Both ends of a moving table need a hood over the belt clamp, to keep fingers and swarf off its screws: 800 a year. Heights count from the frame's top, y from the table's end face.

The table is 63 wide, from height 1 to 18, and a tooling plate may overhang it. Its end face has two M3 threads, 8 deep, at height 9, 18 either side of centre. Under the hood are a lug 14 wide and 11.5 high, a tension screw behind it that ends at y 14.5, and two M4 screw heads, 7 across and 4.5 high, at y 13, 14.5 either side. The hood must clear the frame, and come off along y with tooling in place. It carries only knocks, and moves at 750 mm/s.

To come off under an overhanging tool, the hood is open underneath and at the back, and held by two long screws along y. Its top is at 17, 1 mm below the table, and its underside at 1, clear of the frame.

It is milled from 6061 and anodised like the table it continues: 63 wide and 30 long, with 10 mm radii on the outer corners.

The inside has two steps. A room 25 wide and 25 long rises to 12.5, for the lug and tension screw. A wider one, 38 by 20, rises only to 5, for the M4 heads. That leaves solid metal at height 9, 18 mm out, where the M3 screws run the length of the hood. Their heads sink in counterbores 6.5 deep, so M3 x 30 screws reach 6.5 mm into the table. The room corners have a 7 mm radius, which an ordinary end mill can cut and which still clears the screw heads.

CAD program (CadQuery, mm):

```python
"""End piece. A hood over the belt clamp, from the end of the table at y = 0.
z counts from the frame's underside, so the frame's top is at z = 64."""

import cadquery as cq

CLEAR = {3: 3.4, 4: 4.5, 5: 5.5}
TABLE_W = 63
NOSE_L = 30
NOSE_R = 10
TABLE_Z = (65, 82)
NOSE_TOP = 81
NOSE_SCREW, NOSE_SPOT = (18, 73), (6, 6.5)
NOSE_ROOMS = ((25, 25, 76.5), (38, 20, 69))  # width, length and top: for the lug, and for the hold-down screws
NOSE_ROOM_R = 7
SIDES = (1, -1)

hood = (
    cq.Workplane("XY", origin=(0, 0, TABLE_Z[0]))
    .box(TABLE_W, NOSE_L, NOSE_TOP - TABLE_Z[0], centered=(True, False, False))
    .edges("|Z and >Y")
    .fillet(NOSE_R)
)
for width, length, top in NOSE_ROOMS:
    room = (
        cq.Workplane("XY", origin=(0, 0, TABLE_Z[0]))
        .rect(width, 2 * length)
        .extrude(top - TABLE_Z[0])
        .edges("|Z")
        .fillet(NOSE_ROOM_R)
    )
    hood = hood.cut(room)

hood = (
    hood.copyWorkplane(cq.Workplane("ZX", origin=(0, NOSE_L, 0)))
    .pushPoints([(NOSE_SCREW[1], side * NOSE_SCREW[0]) for side in SIDES])
    .cboreHole(CLEAR[3], NOSE_SPOT[0], NOSE_SPOT[1])
)

result = hood
```
